In a steering servo this gear passes the torque to the output shaft. It runs free and greased on a 1.5 mm pin, between a gear below its lower face, the datum, and a fixed boss 3.3 mm across at 5.7 mm. A 9-tooth pinion of module 0.3, 6.75 mm away and from 3.1 to 5.55 mm high, drives it at 4:1. On the opposite side, 8.2 mm away, it turns a 29-tooth wheel of module 0.4, from 0 to 3.1 mm high, at 29:12. Above that wheel it must pass the output shaft, which is 5.07 mm across. The case is 12.7 mm wide inside. Stall puts 43 N on the output teeth and a kerb blow about 155 N. The yearly need is 100,000, and the shop cannot finish bores under 2 mm.

Both meshes are set by their neighbours, so what remains is how to join a 12-tooth pinion to a 36-tooth wheel. One piece of 42CrMo4, metal injection moulded and hardened, avoids a joint that 155 N would try to turn, and the pinion can run right up to the wheel.

The pinion is 3.6 mm long, so it covers the whole 3.1 mm face of the output wheel. The wheel sits above it, 2 mm high and 11.1 mm across its tips. That passes the output shaft with only 0.10 mm to spare.

A ring 1.1 mm deep is cored from the wheel's top face. It leaves a 0.9 mm web, a rim of about 0.8 mm under the teeth and a hub that meets the fixed boss. Sections stay more even for sintering and the gear is lighter. The bore is 1.55 mm, as moulded, with a small lead-in at both ends.

CAD program (FreeCAD, mm):

```python
"""Third gear."""

import math
import FreeCAD as App
import Part
from FreeCAD import Vector

DRAFT = 0.6
SLOPE = math.tan(math.radians(DRAFT))
BORE_CHAMFER = 0.1
EDGE_R = 0.2
MESH_3 = (0.3, 9, 36)
MESH_4 = (0.4, 12, 29)
SHIFT, PRESSURE = 0.35, 20  # pinions are shifted out and wheels in
BACKLASH = 0.04  # x module, off a pinion's teeth, whose tips have little to spare
WHEEL_THINNING = 0.04  # mm off a wheel's teeth: room for the scatter of the moulded centres
WHEEL_ADDENDUM = 0.9  # x module: the wheels' tips stay out of the small pinions' roots
CENTRE_PIN_D = 1.5
PIN_PLAY = 0.05
PIN_BOSS_D = 3.4
WHEEL3_H = 2.0
GEAR3_H = 5.6
CORING_D = 8.2
WHEEL3_CORING = 1.1


def peg(d, z0, z1, draft=DRAFT):
    """A round boss or hole, d across at z0, that narrows toward z1 by its draft."""
    high = abs(z1 - z0)
    start, axis = Vector(0, 0, z0), Vector(0, 0, -1 if z1 < z0 else 1)
    if draft:
        return Part.makeCone(d / 2, d / 2 - high * math.tan(math.radians(draft)), high, start, axis)
    return Part.makeCylinder(d / 2, high, start, axis)


def mouth(d, z, down=False, size=BORE_CHAMFER):
    """The lead-in of a hole of d that starts at z and goes up or down."""
    return peg(d + 2 * size, z, z + (-1.5 if down else 1.5) * size, 45)


def polar(r, angle, z):
    return Vector(r * math.cos(math.radians(angle)), r * math.sin(math.radians(angle)), z)


def involute(module, count, shift, z, addendum=1.0, backlash=BACKLASH):
    """The outline of a spur gear at height z, with round roots and one tooth on +X."""
    pitch = module * count / 2
    base = pitch * math.cos(math.radians(PRESSURE))
    tip = pitch + module * (addendum + shift)
    root = pitch - module * (1.25 - shift)
    foot = root + 0.22 * module

    def half(r):
        lean, pressure = math.acos(min(base / r, 1)), math.radians(PRESSURE)
        return math.degrees(
            (math.pi / 2 + 2 * shift * math.tan(pressure) - backlash) / count
            + math.tan(pressure) - pressure - math.tan(lean) + lean
        )

    flank, step = [foot, (foot + tip) / 2, tip], 360 / count
    edges = []
    for turn in (k * step for k in range(count)):
        for points in (
            [polar(r, turn - half(r), z) for r in flank],
            [polar(tip, turn + side * half(tip), z) for side in (-1, 0, 1)],
            [polar(r, turn + half(r), z) for r in flank[::-1]],
            [
                polar(foot, turn + half(foot), z),
                polar(root, turn + step / 2, z),
                polar(foot, turn + step - half(foot), z),
            ],
        ):
            edges.append(Part.Arc(*points).toShape())
    return Part.Face(Part.Wire(edges))


def pinion(mesh, z):
    return involute(mesh[0], mesh[1], SHIFT, z)


def wheel(mesh, z):
    return involute(mesh[0], mesh[2], -SHIFT, z, WHEEL_ADDENDUM, WHEEL_THINNING / mesh[0])


def pin_bore(d, z0, z1):
    """The bore of a gear that runs on a pin of d, with a lead-in at both ends."""
    return [
        peg(d + PIN_PLAY, z0, z1, draft=0),
        mouth(d + PIN_PLAY, z0),
        mouth(d + PIN_PLAY, z1, True),
    ]


def coring(hub_d, z0, z1):
    """The ring between a wheel's hub and its rim, from its face at z0 to its web at z1."""
    ring = peg(CORING_D, z0, z1, draft=2)
    ring = ring.cut(peg(hub_d + 2 * abs(z1 - z0) * SLOPE, z1, z0))
    edges = [e for e in ring.Edges if isinstance(e.Curve, Part.Circle) and abs(e.CenterOfMass.z - z1) < 0.01]
    return ring.makeFillet(EDGE_R, edges)


gear = pinion(MESH_4, 0).extrude(Vector(0, 0, GEAR3_H - WHEEL3_H))
gear = gear.fuse(wheel(MESH_3, GEAR3_H - WHEEL3_H).extrude(Vector(0, 0, WHEEL3_H))).removeSplitter()
gear = gear.cut(coring(PIN_BOSS_D, GEAR3_H, GEAR3_H - WHEEL3_CORING))
for tool in pin_bore(CENTRE_PIN_D, 0, GEAR3_H):
    gear = gear.cut(tool)

result = gear
Part.show(result)
```
